Each of two windows in a vacuum chamber's door has a flap inside that the operator turns from outside by up to 111° either way, and this part carries the flap's shaft, 5.95 mm thick, airtight through the door; 40 are needed a year. Measured from the outer face of the door's 6 mm skin, which has a 16.2 mm hole, the flap turns 31.8 mm inside, against the end of a bronze bush 10 mm across and 45 mm long, and a clip on the shaft 41.3 mm outside bears on a wave washer 12 mm across that draws the flap to the bush. A window flange starts 38.7 mm outside, 15 mm from the shaft's axis; room air pushes the shaft inward with 3 N, no grease is allowed on the vacuum side, and O-rings of 5.8 × 1.5 mm are in stock.

The shaft needs a dry bearing on the vacuum side and a seal on the air side, so one turned body, 72 mm long, holds both in line. It is stainless 304, to be welded into the door.

A 16 mm nose passes through the skin. Behind it a 27 mm hexagon rests on the outer face and sets the depth for welding. The 10 mm bore is 44.5 mm deep, so the 45 mm bush stands 0.5 mm proud and the flap rubs on bronze, not on steel.

Two O-ring grooves lie 5 and 10 mm from the outer end, so the second ring still seals if the first is scratched. At 8.55 mm across they leave the 1.5 mm cord 1.3 mm of room, a squeeze of 13%.

The outer end is 16 mm across. It gives the 12 mm washer a full seat, and stays 7 mm clear of the window flange. A 19 mm hexagon sits just behind it.

The model, in CadQuery:

```python
"""Flap gland."""

from math import cos, pi
import cadquery as cq

FACE_Y = -262
DOOR_Y = FACE_Y - 0.3
DOOR_CROWN = 99
FLAP_Y = -330
GLAND_L = 72
FLAP_BUSH_OUT = 0.5
GLAND_HEXAGONS, FLAP_SEAL_ZS = [(27, DOOR_CROWN + FLAP_Y - DOOR_Y, 10), (19, GLAND_L - 14, 10)], (GLAND_L - 5, GLAND_L - 10)  # flats, z, height
STEM_D = 6
STEM_BUSH_D = 10
STEM_BUSH_L = 45


def hexagon(flats, z, length):
    return cq.Workplane("XY", origin=(0, 0, z)).polygon(6, flats / cos(pi / 6)).extrude(length)


def shaft_seal_groove(d, cord, z, squeeze=0.15):
    return (
        cq.Workplane("XY", origin=(0, 0, z - 0.65 * cord))
        .circle(d / 2 + (1 - squeeze) * cord)
        .extrude(1.3 * cord)
    )


def make_flap_gland():
    """Welded into the door; its inner end lies on z = 0."""
    skin = GLAND_HEXAGONS[0][1]
    piece = (
        cq.Workplane("XZ")
        .polyline([(0, 0), (8, 0), (8, skin), (9, skin), (9, GLAND_L - 12), (8, GLAND_L - 12), (8, GLAND_L), (0, GLAND_L)])
        .close()
        .revolve(360, (0, 0), (0, 1))
    )
    for flats, z, height in GLAND_HEXAGONS:
        piece = piece.union(hexagon(flats, z, height))
    piece = piece.faces("<Z").workplane(origin=(0, 0, 0)).cboreHole(STEM_D + 0.3, STEM_BUSH_D, STEM_BUSH_L - FLAP_BUSH_OUT)
    for z in FLAP_SEAL_ZS:
        piece = piece.cut(shaft_seal_groove(STEM_D, 1.5, z))
    return piece


result = make_flap_gland()
```
